Outer skin of the kiosk's front door, 150 a year. Datum: floor, and the cabinet's centre line.

The cabinet is 1100 mm wide. Its sides start 31 above the floor and end 70 behind the door's face. The header begins at 1950, with upright corners of R32 to match. The stiffening frame lies behind it.

On it sit:
- a window bezel, clear opening 916 x 728, R31, centred at z 1486
- the pickup tunnel, 182 x 202 inside, at x -337, z 955, with 4.2 mm screws at ±70, ±114 from there
- the console: 4.2 mm screws at (31, 1024), (371, 1024), (141, 880), (431, 880); 30 mm grommet at (351, 948)
- a raised panel: M5 screws at x ±460.5, z 173 and 693

The door swings 105 degrees about x 535, 50 behind its face. Fixed pivot arms reach in at z 108 to 116 and 1936 to 1944.

One sheet of 1.5 mm DC01 makes the face and both sides, so no seam shows at the front. The laser cuts every opening in the flat, and the two upright corners are then formed to R32 outside.

It runs from 31 to 1946 mm, which leaves 4 under the header. The sides are 65 deep and stop 5 short of the cabinet's.

The window is cut 918 x 730, so its edge hides 1 mm behind the bezel. The hatch is cut to the tunnel's own 182 x 202. Tapping screws get 5 mm holes and the raised panel's M5 screws 6.5, which takes up the scatter of welded parts.

As the door opens, its right side swings past the fixed pivot arms. I notch that side from its rear edge forward to just behind the corner: from z 100 to 121, and from 1930 to the top.

The part in build123d (millimetres):

```python
"""Front skin."""

import math
from functools import cache
from build123d import *

WIDTH, HEIGHT = 1100, 1950
DEPTH = 1300  # over both doors
SKIRT = 31  # floor to the skins' lower edge
CORNER = 32  # upright corners, outside
SKIN = 1.5
PLATE = 2
HEAVY = 8
SIDE, FRONT = WIDTH / 2, -DEPTH / 2
TUBE_R = 4
CASTOR_H = 100
BASE_Z = CASTOR_H + HEAVY
ROOF_Z = HEIGHT - PLATE
CLEAR = 5
DOOR_TOP, DOOR_BACK = HEIGHT - 4, -585
DOOR_PLATE, BUSH_FLANGE, DOOR_PLAY = 4, 1, 0.6  # the door stands on its lower bush, with play over the upper one
PIVOT_Z = (BASE_Z + HEAVY, ROOF_Z - TUBE_R - HEAVY)  # the pivot plates' faces that carry the pins
SHIM = 1
SHIMS = 4
BUSH_Z = (PIVOT_Z[0] + SHIMS * SHIM, PIVOT_Z[1] - SHIMS * SHIM - DOOR_PLAY)
GROMMET_HOLE = 30
WINDOW_Z, WINDOW, WINDOW_R, BORDER = 1486, (964, 776), 55, 24
HATCH_X = -337
HATCH_Z = 955
HATCH = (182, 202)
HATCH_SCREWS = [(x, z) for x in (-70, 70) for z in (-114, 114)]
CONSOLE_X = 231
CONSOLE_TOP = 1078
CONSOLE_SCREWS = [(-200, -54), (140, -54), (-90, -198), (200, -198)]  # from inside the door
PANEL = (954, 660)
PANEL_Z = 433
PANEL_TAB = 30
PANEL_TABS = 520
sin, cos, tan = (lambda a: math.sin(math.radians(a))), (lambda a: math.cos(math.radians(a))), (lambda a: math.tan(math.radians(a)))
Y = Vector(0, 1, 0)
Z = Vector(0, 0, 1)
DOWN = (Align.CENTER, Align.CENTER, Align.MAX)
CUT = Mode.SUBTRACT
CLEARANCE = {3: 3.4, 4: 4.5, 5: 5.5, 6: 6.6, 8: 9}
PLAN_XZ = Plane(origin=(0, 0, 0), x_dir=(1, 0, 0), z_dir=(0, -1, 0))  # sketch x, z; looks to the front


def facing(point, normal, across=None):
    """A place whose z points along normal."""
    return Location(Plane(origin=point, x_dir=across, z_dir=normal))


def corners(dx, dy, x=0, y=0):
    return [(x + i * dx / 2, y + j * dy / 2) for i in (-1, 1) for j in (-1, 1)]


def on_front(points, y, normal=-Y):
    return [facing((x, y, z), normal) for x, z in points]


def block(x0, x1, y0, y1, z0, z1, mode=Mode.ADD):
    with Locations(((x0 + x1) / 2, (y0 + y1) / 2, (z0 + z1) / 2)):
        Box(abs(x1 - x0), abs(y1 - y0), abs(z1 - z0), mode=mode)


def drill(places, d, depth):
    with Locations(*places):
        Cylinder(d / 2, depth, align=DOWN, mode=CUT)


def wrapped(circles, inset=0):
    """The outline of a band laid anticlockwise round circles (x, y, radius)."""
    circles, lines = [(Vector(x, y), r - inset) for x, y, r in circles], []
    for (a, ra), (b, rb) in zip(circles, circles[1:] + circles[:1]):
        angle = math.degrees(math.atan2((b - a).Y, (b - a).X) - math.acos((ra - rb) / (b - a).length))
        out = Vector(cos(angle), sin(angle))
        lines.append((a + out * ra, b + out * rb))
    arcs = [Edge.make_tangent_arc(q, q - p, following[0]) for (p, q), following in zip(lines, lines[1:] + lines[:1])]
    return Wire([edge for line, arc in zip(lines, arcs) for edge in (Edge.make_line(*line), arc)])


def rounded(width, height, radius, x=0, y=0):
    """A rectangle with round corners, as a face."""
    return Face(wrapped([(x + i * (width / 2 - radius), y + j * (height / 2 - radius), radius) for i, j in ((1, 1), (-1, 1), (-1, -1), (1, -1))]))


def folded(points, t, radii=None):
    """The section of a folded sheet: one side follows the points, the metal lies to their left, and each corner has its inside radius (t, if none is given)."""
    points = [Vector(*p) for p in points]
    ways = [(b - a).normalized() for a, b in zip(points, points[1:])]
    sides = []
    for shift in (0, t):
        at, edges = points[0] + Z.cross(ways[0]) * shift, []
        start = at
        for corner, a, b, inside in zip(points[1:], ways, ways[1:], radii or [t] * len(ways)):
            turn = math.copysign(1, a.cross(b).Z)
            radius = inside + t * (turn > 0)
            centre = corner - a * radius * tan(a.get_angle(b) / 2) + Z.cross(a) * radius * turn
            first, last = (centre - Z.cross(way) * (radius * turn - shift) for way in (a, b))
            edges += [Edge.make_line(at, first), Edge.make_tangent_arc(first, a, last)]
            at = last
        end = points[-1] + Z.cross(ways[-1]) * shift
        sides.append((start, end, edges + [Edge.make_line(at, end)]))
    return Face(Wire([*sides[0][2], Edge.make_line(sides[0][1], sides[1][1]), *sides[1][2], Edge.make_line(sides[1][0], sides[0][0])]))


def along_y(section, y0, y1, mode=Mode.ADD):
    """Extrudes a section that is drawn in x and z."""
    extrude(PLAN_XZ.offset(-y0) * section, amount=y1 - y0, dir=Y, mode=mode)


def along_z(section, z0, z1, mode=Mode.ADD):
    extrude(Plane.XY.offset(z0) * section, amount=z1 - z0, dir=Z, mode=mode)


STILE_Z = (BUSH_Z[0] + BUSH_FLANGE + DOOR_PLATE, BUSH_Z[1] - BUSH_FLANGE - DOOR_PLATE)
DOOR_DEEP = DOOR_BACK - FRONT
OPENING = (WINDOW[0] - 2 * BORDER, WINDOW[1] - 2 * BORDER)
PANEL_SCREWS = corners(PANEL[0] - 2 * SKIN - PANEL_TAB, PANEL_TABS, 0, PANEL_Z)
CONSOLE_PORT = (CONSOLE_X + 120, CONSOLE_TOP - 130)


def door_skin(hinge):
    """The skin with its rolled corners, notched on the hinge side for the pivot plates."""
    along_z(folded([(-SIDE, DOOR_DEEP), (-SIDE, 0), (SIDE, 0), (SIDE, DOOR_DEEP)], SKIN, [CORNER - SKIN] * 2), SKIRT, DOOR_TOP)
    for z0, z1 in ((PIVOT_Z[0] - 2 * HEAVY, BUSH_Z[0] + BUSH_FLANGE), (STILE_Z[1] + DOOR_PLATE, DOOR_TOP)):
        block(hinge * (SIDE - SKIN), hinge * SIDE, CORNER + 1, DOOR_DEEP, z0, z1, CUT)


@cache
def make_front_skin():
    with BuildPart() as skin:
        door_skin(1)
        along_y(rounded(OPENING[0] + 2, OPENING[1] + 2, WINDOW_R - BORDER + 1, 0, WINDOW_Z), 0, SKIN, CUT)
        along_y(rounded(*HATCH, 2, HATCH_X, HATCH_Z), 0, SKIN, CUT)
        drill(on_front([(HATCH_X + x, HATCH_Z + z) for x, z in HATCH_SCREWS] + [(CONSOLE_X + x, CONSOLE_TOP + z) for x, z in CONSOLE_SCREWS], 0), CLEAR, SKIN)
        drill(on_front(PANEL_SCREWS, 0), CLEARANCE[5] + 1, SKIN)
        drill(on_front([CONSOLE_PORT], 0), GROMMET_HOLE, SKIN)
    return skin.part


result = make_front_skin()
```
